- Holds a 3.2 kg battery down on the deck of a mobile robot, and keeps it in place if the robot falls over: 31 N in any direction, plus shocks.
- Datum: the battery's middle, on the deck.
- Battery: 100 mm wide, 210 mm long, 80 mm high, in a plastic case.
- A foam pad, 60 x 190 x 3 mm, lies on its top and should be pressed to 2.1 mm.
- Deck: 8 mm aluminium with four M5 threads, at ±18 mm across and ±120.8 mm along.
- A 7 mm lead leaves one long side, 50 mm above the deck and 42 mm from the middle.
- The battery is changed in service, from above. 30 a year.

A strap over the battery's length reaches the deck's threads at both ends, so I make a hat of 1.5 mm mild steel, laser-cut, bent and zinc-plated. The strap is 60 mm wide, as the pad is. Its underside is 82.1 mm above the deck, which presses the foam to 2.1 mm without any adjusting.

A plain strap would let the battery slide out sideways. The top therefore widens into a flange down each long side, 150 mm long and 0.3 mm off the case. The flanges are 18 mm deep and end 65.6 mm above the deck, which leaves 12 mm over the lead.

The bends have a 1.5 mm inside radius. It ends above the battery's top edge, because the pad holds the strap up, so the close side gap doesn't foul the corner. Four screws from above release it.

CAD program (FreeCAD, mm):

```python
"""Battery clamp. A hat over the battery's length, with a flange down each side."""

import FreeCAD as App
import Part
from FreeCAD import Vector
import math

CLEAR = {3: 3.4, 4: 4.5, 5: 5.5, 6: 6.6, 8: 9}  # ISO 273, medium
BATTERY_W = 100
BATTERY_L = 210
BATTERY_H = 80
PAD_FITTED = 2.1
CLAMP_T, CLAMP_R, CLAMP_GAP, CLAMP_LEG_W, CLAMP_FOOT, CLAMP_SIDE, CLAMP_SIDE_L, CLAMP_SCREW_X = 1.5, 1.5, 0.3, 60, 22, 18, 150, 18
X, Y, Z = Vector(1, 0, 0), Vector(0, 1, 0), Vector(0, 0, 1)


def outline(across, *corners):
    """An upright polygon with square corners; a corner with a third number is rounded to that radius."""
    points = [across * c[0] + Z * c[1] for c in corners]
    turns = []
    for i, corner in enumerate(corners):
        p = points[i]
        if len(corner) > 2:
            a = (points[i - 1] - p).normalize() * corner[2]
            b = (points[(i + 1) % len(points)] - p).normalize() * corner[2]
            turns.append([p + a, p + (a + b) * (1 - math.sqrt(0.5)), p + b])
        else:
            turns.append([p])
    edges = []
    for i, turn in enumerate(turns):
        edges.append(Part.LineSegment(turns[i - 1][-1], turn[0]).toShape())
        if len(turn) > 1:
            edges.append(Part.Arc(*turn).toShape())
    return Part.Face(Part.Wire(edges))


CLAMP_IN = BATTERY_L / 2 + CLAMP_R + CLAMP_GAP  # inside of its legs
CLAMP_HOLES = [Vector(sx * CLAMP_SCREW_X, sy * (CLAMP_IN + CLAMP_FOOT - 8), 0) for sx in (-1, 1) for sy in (-1, 1)]
CLAMP_H, CLAMP_HALF = BATTERY_H + PAD_FITTED, BATTERY_W / 2 + CLAMP_GAP

t, r, top, leg, toe = CLAMP_T, CLAMP_R, CLAMP_H + CLAMP_T, CLAMP_IN, CLAMP_IN + CLAMP_FOOT
hat = [(leg, CLAMP_H, r), (leg, 0, r + t), (toe, 0), (toe, t), (leg + t, t, r), (leg + t, top, r + t)]
side = [(CLAMP_HALF, CLAMP_H, r), (CLAMP_HALF, top - CLAMP_SIDE), (CLAMP_HALF + t, top - CLAMP_SIDE), (CLAMP_HALF + t, top, r + t)]

bends = []
for across, along, half, width in ((Y, X, hat, CLAMP_LEG_W), (X, Y, side, CLAMP_SIDE_L)):
    face = outline(across, *half, *[(-u, *rest) for u, *rest in half[::-1]])
    face.translate(along * (-width / 2))
    bends.append(face.extrude(along * width))
clamp = bends[0].fuse(bends[1]).removeSplitter()

for hole in CLAMP_HOLES:
    clamp = clamp.cut(Part.makeCylinder(CLEAR[5] / 2, t, hole))

result = clamp
Part.show(result)
```
